- The ring a user turns to focus one eyepiece of a stereo microscope.
- Datum: the underside of the eyepiece holder's 38.09 mm press seat, which is 4 mm long; depths run down from it.
- Fixed tube, ring in mid-travel: external right-hand four-start helix, 8 mm lead, 37 mm across, grooves 0.6 mm deep, 0.85 mm wide at the bottom and with 30° between their flanks, from 12.5 to 19 mm. Above it a lug of 17.7 mm radius, from 3.6 to 12.5 mm; below it 34 mm across. In line with the lug's middle, one groove is centred 13.75 mm below the datum.
- Travel: 3.15 mm each way. An M3 stop screw, 7.5 mm deep, must meet the lug's sides; in mid-travel it stands opposite the lug's middle.
- The other eye's ring is alike. At the closest setting the axes are 45.5 mm apart at the datum and 0.21 mm closer per mm of depth.
- Dry fingers must grip it; up to 2 N·m against the stops.
- 8,000 a year.

Room decides the outside. With the ring right down, its lower edge is 23 mm below the datum, where the two axes are only 40.6 mm apart. A 42 mm ring would collide there, so the skirt is 40.5 mm and only the upper part, where the axes spread, is 42 mm.

That upper part has the grip: 30 flutes, 0.55 mm deep, milled with a 5 mm cutter. They stop short of the skirt's diameter, so the cutter passes straight down without marking it.

Inside, a 10.5 mm long helix with a 36 mm bore keeps about 4 mm engaged at the top of the travel. A 37.4 mm chamber above it clears the lug. The 38 mm seat takes the holder as a press fit against a shoulder. The M3 hole goes right through the wall into the chamber.

I turn it from aluminium tube and anodise it black; the wall stays about 1.6 mm behind the helix grooves.

CAD program (FreeCAD, mm):

```python
"""Diopter ring in mid-travel. Z points up, with the brief's datum at Z = 74; the tube's lug lies toward +X."""

from math import radians, tan

import FreeCAD as App
import Part
from FreeCAD import Vector

BREAK = 0.2
HELIX_D, LEAD, STARTS, HELIX_DEPTH, HELIX_TIP, HELIX_ANGLE, HELIX_PLAY = 37, 8, 4, 0.6, 0.85, 30, 0.2
BAND_AT = 55
DIOPTER_SCREW_AT = 66.5
CHAMBER_AT = 64.5
RING_FIT = 38
RING_SEAT = 74
SKIRT_D = 40.5
SKIRT_AT = 54
RIBS_D = 42
RIBS_AT = 62
RING_TOP = 78
RIBS, RIB_CUTTER, RIB_DEPTH = 30, 5, 0.55

NUT_BORE = HELIX_D - 2 * HELIX_DEPTH + HELIX_PLAY
CHAMBER_D = HELIX_D + 2 * HELIX_PLAY
DIOPTER_RING = [
    (NUT_BORE / 2 + BREAK, SKIRT_AT),
    (SKIRT_D / 2 - BREAK, SKIRT_AT),
    (SKIRT_D / 2, SKIRT_AT + BREAK),
    (SKIRT_D / 2, RIBS_AT),
    (RIBS_D / 2 - BREAK, RIBS_AT),
    (RIBS_D / 2, RIBS_AT + BREAK),
    (RIBS_D / 2, RING_TOP - 1.5),
    (SKIRT_D / 2, RING_TOP),
    (RING_FIT / 2 + BREAK, RING_TOP),
    (RING_FIT / 2, RING_TOP - BREAK),
    (RING_FIT / 2, RING_SEAT),
    (CHAMBER_D / 2, RING_SEAT),
    (CHAMBER_D / 2, CHAMBER_AT),
    (NUT_BORE / 2 + BREAK, CHAMBER_AT),
    (NUT_BORE / 2, CHAMBER_AT - BREAK),
    (NUT_BORE / 2, SKIRT_AT + BREAK),
]
RIB_CENTRE = RIBS_D / 2 - RIB_DEPTH + RIB_CUTTER / 2
TUBE_HELIX = BAND_AT - 0.75  # where a groove begins, on the x axis
RING_HELIX = TUBE_HELIX - LEAD / STARTS / 2

ORIGIN = Vector(0, 0, 0)
Z_AXIS = Vector(0, 0, 1)


def polygon_xz(points):
    """Returns the closed wire through (x, z) points."""
    corners = [Vector(x, 0, z) for x, z in points]
    return Part.makePolygon(corners + corners[:1])


def cut_helix(body, root, outward, z, turns):
    """Cuts the trapezoidal grooves of all starts."""
    reach = HELIX_DEPTH + HELIX_PLAY
    corners = [
        (root / 2 + outward * h, z + way * (HELIX_TIP / 2 + h * tan(radians(HELIX_ANGLE / 2))))
        for h, way in ((0, -1), (reach, -1), (reach, 1), (0, 1))
    ]
    path = Part.makeHelix(LEAD, LEAD, root / 2)
    path.translate(Vector(0, 0, z))
    groove = Part.Wire(path).makePipeShell([polygon_xz(corners)], True, True)
    for k in range(STARTS):
        start = groove.rotated(ORIGIN, Z_AXIS, 360 * k / STARTS)
        for turn in range(turns):
            body = body.cut(start.translated(Vector(0, 0, turn * LEAD)))
    return body


ring = Part.Face(polygon_xz(DIOPTER_RING)).revolve(ORIGIN, Z_AXIS, 360)

rib = Part.makeCylinder(RIB_CUTTER / 2, RING_TOP + 1, Vector(RIB_CENTRE, 0, 0))
ribs = [rib.rotated(ORIGIN, Z_AXIS, (180 + 360 * k) / RIBS) for k in range(RIBS)]
screw = Part.makeCylinder(3 / 2, RIBS_D, Vector(0, 0, DIOPTER_SCREW_AT), Vector(-1, 0, 0))
ring = ring.cut(ribs).cut(screw).removeSplitter()

result = cut_helix(ring, HELIX_D + HELIX_PLAY, -1, RING_HELIX, 2)
Part.show(result)
```
